Adapter between a robot arm and the lifting column it stands on. Datum: centre of the arm's seat.

- Arm foot above: 174 mm across, spigot 99.92 mm and 4 mm long, eight M10 threads on a 148 mm circle from 22.5°, an 8 mm dowel at (0, 74).
- Column head below: 180 mm square, four M10 threads at (±70, ±70), 8 mm dowels at (-76, 0) and (76, 10), standing 12 mm up.
- A cable connector with 54 mm flanges sits in the middle.
- Valve box on the front face (y = -90): M5 screws at x = ±77, 7.5 mm below the seat.
- The arm must come off and go back with tools from above and from the front, one way round only.
- Load: 1150 N m tipping, 760 N m twist.
- 200 a year.

The arm's own screws enter from below, where the closed column would hide them. So the plate is screwed under the arm first, and the two go onto the column together. The four corner screws lie outside the arm's foot, with their heads facing up.

Thickness follows from the screw heads. At 15 mm, each 10.5 mm counterbore hides an M10 head and leaves 4.5 mm under it. Eight open downward, four upward. Tipping is worst with the arm over a corner: 1150 / 0.198 = 5.8 kN on the screw opposite, which shears the 4.5 mm ring with 26 MPa.

S235 plate is laser cut to the column's 180 mm square, then faced on both sides, since it sets the arm upright. A 100 mm bore centres the spigot and clears the connector. Dowel holes are 8.2 mm; the offset one allows a single position. Two M5 threads in the front edge hold the valve box.

The part in CadQuery (millimetres):

```python
"""Arm plate. Faced on both sides and screwed under the arm's foot; the arm comes off the column with it, by the four corner screws and the valve box's upper two, and unplugs as it lifts."""

from math import cos, radians, sin
import cadquery as cq

PITCH = {3: 0.5, 4: 0.7, 5: 0.8, 6: 1.0, 8: 1.25, 10: 1.5, 12: 1.75}
CLEAR = {3: 3.4, 4: 4.5, 5: 5.5, 6: 6.6, 8: 9, 10: 11, 12: 13.5}
COUNTERBORE = {3: 6, 4: 8, 5: 9.5, 6: 11, 8: 14, 10: 18}
PIN_PLAY = 0.2
COLUMN_W = 180
COLUMN_R = 10
HEAD_Z = 1286
ARM_PLATE_T, ARM_PLATE_SEAT, ARM_PLATE_PITCH, ARM_DOWEL, ARM_DOWEL_X = 15, 4.5, 140, 8, 76
ARM_DOWEL_ASIDE = 10  # one dowel stands aside, so the arm goes on one way only
BOX_H = 55
BOX_Z = HEAD_Z - BOX_H / 2
FOOT_CIRCLE = 148
FOOT_PILOT = 100
BOLT_START = 22.5


def ring_of(d, count, start=0.0):
    return [(d / 2 * cos(radians(start + k * 360 / count)), d / 2 * sin(radians(start + k * 360 / count))) for k in range(count)]


def tap(spots, m, depth):
    """Blind threads from the workplane inward, drilled two pitches further."""
    return spots.cboreHole(tap_drill(m), m, depth, depth + 2 * PITCH[m])


def tap_drill(m):
    return round(m - PITCH[m] + 0.01, 1)


ARM_FOOT_HOLES = ring_of(FOOT_CIRCLE, 8, BOLT_START)
ARM_FOOT_PIN = ring_of(FOOT_CIRCLE, 1, 90)
ARM_DOWELS = [(-ARM_DOWEL_X, 0), (ARM_DOWEL_X, ARM_DOWEL_ASIDE)]
BOX_SCREW_X, BOX_SCREW_Z = 77, 20
BOX_SCREWS = [(x * BOX_SCREW_X, BOX_Z + z * BOX_SCREW_Z) for x in (-1, 1) for z in (-1, 1)]

plate = (
    cq.Workplane("XY", origin=(0, 0, -ARM_PLATE_T))
    .box(COLUMN_W, COLUMN_W, ARM_PLATE_T, centered=(True, True, False))
    .edges("|Z")
    .fillet(COLUMN_R)
    .faces(">Z")
    .workplane(origin=(0, 0, 0))
    .hole(FOOT_PILOT)
    .faces(">Z")
    .workplane(origin=(0, 0, 0))
    .rarray(ARM_PLATE_PITCH, ARM_PLATE_PITCH, 2, 2)
    .cboreHole(CLEAR[10], COUNTERBORE[10], ARM_PLATE_T - ARM_PLATE_SEAT)
    .faces("<Z")
    .workplane(origin=(0, 0, 0))
    .pushPoints(ARM_FOOT_HOLES)
    .cboreHole(CLEAR[10], COUNTERBORE[10], ARM_PLATE_T - ARM_PLATE_SEAT)
    .faces(">Z")
    .workplane(origin=(0, 0, 0))
    .pushPoints(ARM_DOWELS + ARM_FOOT_PIN)
    .hole(ARM_DOWEL + PIN_PLAY)
)

result = tap(
    plate.faces("<Y")
    .workplane(origin=(0, 0, 0))
    .pushPoints([(x, z - HEAD_Z) for x, z in BOX_SCREWS[1::2]]),
    5,
    8.5,
)
```
